The magnet of a contactor hangs beside a flat frame bar. This part carries it. It must also help the yoke, whose 70 x 8 section is too small for the flux of a 35 mm core.

Datum: y rearward from the core's axis, z up from the bar's top face.

- Bar: 30 wide, centred at y 90, M8 threads at x ±16, y 85. A bearing bracket's foot, 3 thick, lies between.
- The magnet must shift 1.5 mm either way in y, for centring.
- Yoke: back face at y 53 with M8 threads at x ±16, z -30; underside of its foot at z -66; outer bend radius 18.
- Below the foot, on the core's axis, is an M10 bolt with a 20 mm washer, which must come out without removing this part.
- Yoke and part together: at least 900 mm² of steel below the bar, holes apart.
- Pull on the core before the armature lands: 250 N upward.

The core has 962 mm² of iron and the yoke 560. A bracket that merely held the magnet would leave that shortfall, so this one lies flat against the yoke's back and under its foot. At 60 x 6 it adds 360 mm² and brings the total to 920.

The path from bar to yoke to foot makes a Z, laser-cut from S235 and bent with 8 mm inside radii. The upper limb rests on the bracket's foot. Its two holes are slots, 9 wide with 3 mm of travel, for centring the magnet.

The pull of 250 N acts 85 mm from those bolts. On the 42 mm left beside the slots that gives 84 MPa.

The lower limb is forked, 26 wide, so the core bolt's washer passes with 3 mm each side.

CAD program (FreeCAD, mm):

```python
"""Yoke angle. Carries the magnet on the bar, and doubles the yoke's leg and foot, which alone would saturate."""

import FreeCAD as App
import Part
from FreeCAD import Vector

CLEAR = {3: 3.4, 4: 4.5, 5: 5.5, 6: 6.6, 8: 9, 10: 11}  # clearance holes
BAR_L = 380
BAR_W = 30
BRACKET_T = 3
MAGNET_Y = -90
YOKE_T = 8
YOKE_FACE = 45
FOOT_Z, CORE_L = -58, 108
YOKE_BACK = YOKE_FACE + YOKE_T
YOKE_BOLTS = (-16, 16)
ANGLE_BOLT_Z = -30
ANGLE_T, ANGLE_W, ANGLE_R, ANGLE_TOE, ANGLE_FORK = 6, 60, 8, -8, 26
FOOT_BOLT_Y, FOOT_SLOT = -5, 3  # in its slots the magnet is centred on the armature's eye by a ring gauge


def round_bends(shape, bends, radius):
    """Fillets the edges along x that pass through the points (y, z)."""
    edges = [e for e in shape.Edges
             if any(e.CenterOfMass.isEqual(Vector(0, y, z), 1e-4) for y, z in bends)]
    return shape.makeFillet(radius, edges)


def slot(x, y, length, width):
    """A cutter along z for a slot that runs in y; the length is between the centres of its ends."""
    r, low, high = width / 2, y - length / 2, y + length / 2
    a, b = Vector(x + r, high, -CORE_L), Vector(x - r, high, -CORE_L)
    c, d = Vector(x - r, low, -CORE_L), Vector(x + r, low, -CORE_L)
    wire = Part.Wire([
        Part.Arc(a, Vector(x, high + r, -CORE_L), b).toShape(),
        Part.LineSegment(b, c).toShape(),
        Part.Arc(c, Vector(x, low - r, -CORE_L), d).toShape(),
        Part.LineSegment(d, a).toShape(),
    ])
    return Part.Face(wire).extrude(Vector(0, 0, 2 * CORE_L))


# the faces that lie on the bracket and the yoke
top, wall, toe = BRACKET_T, YOKE_BACK, FOOT_Z - YOKE_T
end = BAR_W / 2 - MAGNET_Y
section = [
    (end, top),
    (end, top + ANGLE_T),
    (wall, top + ANGLE_T),
    (wall, toe),
    (ANGLE_TOE, toe),
    (ANGLE_TOE, toe - ANGLE_T),
    (wall + ANGLE_T, toe - ANGLE_T),
    (wall + ANGLE_T, top),
]
profile = Part.makePolygon([Vector(-ANGLE_W / 2, y, z) for y, z in section + section[:1]])
angle = Part.Face(profile).extrude(Vector(ANGLE_W, 0, 0))
angle = round_bends(angle, [(wall + ANGLE_T, top), (wall, toe)], ANGLE_R)
angle = round_bends(angle, [(wall, top + ANGLE_T), (wall + ANGLE_T, toe - ANGLE_T)], ANGLE_R + ANGLE_T)

cutters = [slot(x, FOOT_BOLT_Y - MAGNET_Y, FOOT_SLOT, CLEAR[8]) for x in YOKE_BOLTS]
cutters.append(slot(0, ANGLE_TOE, -2 * ANGLE_TOE, ANGLE_FORK))  # forked round the core's bolt
for x in YOKE_BOLTS:
    cutters.append(Part.makeCylinder(CLEAR[8] / 2, 2 * BAR_L, Vector(x, -BAR_L, ANGLE_BOLT_Z), Vector(0, 1, 0)))
for cutter in cutters:
    angle = angle.cut(cutter)

result = angle
Part.show(result)
```
